Clamping the glass of a liquid-filled compass bowl is this part's job, on 300 bowls a year. The bowl's flat rim is 210 mm across, with eight M4 tapped holes on a 195 mm circle and a recess 184 mm wide and 8.2 mm deep; in it lie a 180 x 5 mm glass and, above and below the glass, rubber gaskets 2 mm thick that begin at 172 mm diameter and should be squeezed by a fifth. The view through the bowl's 165 mm bore must stay clear, a lid slides 9 mm above the rim, the leak test puts 0.2 bar under the glass, and the part stands in salt spray close to a magnetic needle.

The recess already fixes the squeeze: 8.2 less 5 mm of glass leaves 1.6 mm for each gasket. The bezel therefore only has to be flat and to bottom on the rim, and the screws can't overload the glass.

It is a plain ring, 210 mm outside and 165 mm inside, matching the rim and the bore. The leak test lifts the glass with 0.02 × π × 86² = 465 N, or 58 N a screw, on top of the gaskets' push. At 4 mm thick it stays stiff between the screws and leaves 5 mm under the lid.

Eight countersunk holes take the screws flush, so nothing catches the lid or a sleeve. The upper edges are chamfered 0.5 mm.

It is sand cast in brass, turned and drilled in a jig. Brass isn't magnetic as long as no iron gets into the melt, so the rings are poured iron-free and each is tried against a needle before it is fitted. A plain section is easy to grip in the lathe.

CAD program (FreeCAD, mm):

```python
"""Bezel."""

import FreeCAD as App
import Part
from FreeCAD import Vector
import math

BEZEL_SCREW = (4, 12, 7.5, 2.2)
CLEARANCE = {2.5: 2.8, 3: 3.4, 4: 4.5}
CHAMFER = 0.5
BOWL_R = 105
BORE_R = 82.5
BEZEL_T = 4
SCREW_R, SCREW_COUNT, SCREW_START = 97.5, 8, 22.5


def sink_d(screw):
    """The countersink in which the head lies flush."""
    return round(screw[0] + 2 * screw[3], 1)


bezel = Part.makeCylinder(BOWL_R, BEZEL_T).cut(Part.makeCylinder(BORE_R, BEZEL_T))
top_edges = [e for e in bezel.Edges if e.BoundBox.ZMin > BEZEL_T / 2]
bezel = bezel.makeChamfer(CHAMFER, top_edges)

hole_r = CLEARANCE[BEZEL_SCREW[0]] / 2
sink_r = sink_d(BEZEL_SCREW) / 2
sink_depth = sink_r - hole_r  # 90 degree countersink

holes = []
for i in range(SCREW_COUNT):
    angle = math.radians(SCREW_START + i * 360 / SCREW_COUNT)
    x, y = SCREW_R * math.cos(angle), SCREW_R * math.sin(angle)
    holes.append(Part.makeCylinder(hole_r, BEZEL_T, Vector(x, y, 0)))
    holes.append(
        Part.makeCone(hole_r, sink_r, sink_depth, Vector(x, y, BEZEL_T - sink_depth))
    )
bezel = bezel.cut(holes)

result = bezel
Part.show(result)
```
